Design the top member of a glass windshield door for a boat. Depths are from the glass's outer face, heights down from the door's top.

- It fits between two uprights 594 mm apart. Their 3 mm thick ends cover depths 0 to 25 and the top 33 mm, and should close any hollow.
- It holds the pane's top edge: 4.8 mm glass, ending 23 mm down, in a rubber gasket that needs 2 mm on each face and about 1.5 mm above the edge.
- ST4.2 × 19 screws come through the uprights 17 down at depth 9, and 29.4 down at depth 10.8.
- A canvas snap's No. 8 screw stud goes into the front at mid-width, 15.5 down.
- The hinge axis runs 5 mm in front of the glass. The door folds flat, so this member itself may not reach that plane.
- People lean on it: 300 N down at the free end.
- Salt spray; 5,000 a year.

A glazing channel, a hollow and screw ports all run the full length, so one extrusion in 6063 aluminium gives them together. It is sawn to 594 mm, drilled once and powder coated.

The channel is 8.8 mm wide: glass plus 2 mm of gasket on each face. It is 13 mm deep and takes 10 mm of glass. Its arms are 2 mm thick, which puts the front face 4 mm before the glass, 1 mm short of the hinge axis.

The hollow starts 1.6 mm behind the glass's outer face. The uprights' ends start at that face, so they close it. This also leaves a front wall 5.6 mm thick, and below its small countersink the stud's 3.2 mm hole has 4.7 mm for the thread.

Two slit ports with 3.3 mm bores take the corner screws. The top edges are rounded to R4 for hands. A flute, 5 high and 2 deep, runs along the front.

The model, in FreeCAD:

```python
"""Header. x runs across from its middle, y back from the glass's outer face, z up from its underside, 33 mm below the door's top."""

import FreeCAD as App
import Part
from FreeCAD import Vector

WIDTH = 600
DEPTH = 25
PILOT_D = 3.3
LIP = 3
GLASS_T = 4.8
BOND_T = 4
LEDGE = GLASS_T + BOND_T
WALL = 1.6
EDGE_R = 0.4
INNER_L = WIDTH - 2 * LIP  # between the side rails' ears
PORT_D, PORT_RISE, PORT_SLIT = 6.6, 2, 2  # screw ports
HEAD_H, FACE_H, FLUTE_H, FLUTE_DEEP = 33, 22.5, 5, 2
CROWN_R, STEP_R = 4, 1
ARM_T = 2
CHANNEL_H = 13
HOLLOW_Y = WALL  # the hollow begins behind the ears' front edge, so that they close it
SNAP_Z, SNAP_D, SNAP_SUNK_D = 17.5, 3.2, 5  # takes the No. 8 screw stud of a canvas snap
HEAD_PORTS = [(9, 16), (LEDGE + PORT_RISE, WALL + PORT_RISE)]
GASKET_GAP = 2
FACE_Y = -GASKET_GAP - ARM_T


def long_edges(shape, y0, z0, y1, z1):
    """Selects the lengthwise edges within a range of y and z."""
    box = App.BoundBox(-1, y0 - 0.1, z0 - 0.1, 1, y1 + 0.1, z1 + 0.1)
    return [edge for edge in shape.Edges if box.isInside(edge.CenterOfMass)]


def extrude_profile(points):
    """Extrudes a closed outline of (y, z) points over the length between the ears."""
    corners = [Vector(-INNER_L / 2, y, z) for y, z in points]
    outline = Part.makePolygon(corners + corners[:1])
    return Part.Face(outline).extrude(Vector(INNER_L, 0, 0))


def add_ports(body, centres, turn=0):
    """Screw ports, slit on the side away from their wall."""
    rods, pilots, slits = [], [], []
    for y, z in centres:
        start = Vector(-INNER_L / 2, y, z)
        rods.append(Part.makeCylinder(PORT_D / 2, INNER_L, start, Vector(1, 0, 0)))
        pilots.append(Part.makeCylinder(PILOT_D / 2, INNER_L, start, Vector(1, 0, 0)))
        slit = Part.makeBox(INNER_L, PORT_SLIT, PORT_D / 2, start - Vector(0, PORT_SLIT / 2, 0))
        slit.rotate(start, Vector(1, 0, 0), turn)
        slits.append(slit)
    return body.multiFuse(rods).cut(pilots).cut(slits)


def header_body():
    """Hollow header with a glazing channel below and a flute along its thick face."""
    flute_y, roof = FACE_Y + FLUTE_DEEP, CHANNEL_H + ARM_T
    void = extrude_profile([
        (LEDGE, WALL), (DEPTH - WALL, WALL), (DEPTH - WALL, HEAD_H - WALL),
        (HOLLOW_Y, HEAD_H - WALL), (HOLLOW_Y, roof), (LEDGE, roof)])
    void = void.makeFillet(EDGE_R, long_edges(void, 0, 0, DEPTH, roof))
    void = void.makeFillet(CROWN_R - WALL, long_edges(void, 0, HEAD_H - WALL, DEPTH, HEAD_H - WALL))

    body = extrude_profile([
        (FACE_Y, 0), (-GASKET_GAP, 0), (-GASKET_GAP, CHANNEL_H),
        (GLASS_T + GASKET_GAP, CHANNEL_H), (GLASS_T + GASKET_GAP, 0),
        (DEPTH, 0), (DEPTH, HEAD_H), (FACE_Y, HEAD_H),
        (FACE_Y, FACE_H + FLUTE_H), (flute_y, FACE_H + FLUTE_H),
        (flute_y, FACE_H), (FACE_Y, FACE_H)])
    body = body.makeFillet(EDGE_R, long_edges(body, FACE_Y, 0, DEPTH, CHANNEL_H))
    body = body.makeFillet(STEP_R, long_edges(body, FACE_Y, FACE_H, FACE_Y, FACE_H + FLUTE_H))
    body = body.makeFillet(EDGE_R, long_edges(body, flute_y, FACE_H, flute_y, FACE_H + FLUTE_H))
    body = body.makeFillet(CROWN_R, long_edges(body, FACE_Y, HEAD_H, DEPTH, HEAD_H))
    return add_ports(body.cut(void), HEAD_PORTS, -45)


snap = Vector(0, FACE_Y, SNAP_Z)
snap_hole = Part.makeCylinder(SNAP_D / 2, HOLLOW_Y - FACE_Y, snap, Vector(0, 1, 0))
snap_sink = Part.makeCone(SNAP_SUNK_D / 2, 0, SNAP_SUNK_D / 2, snap, Vector(0, 1, 0))
header = header_body().cut(snap_hole.fuse(snap_sink)).removeSplitter()

result = header
Part.show(result)
```
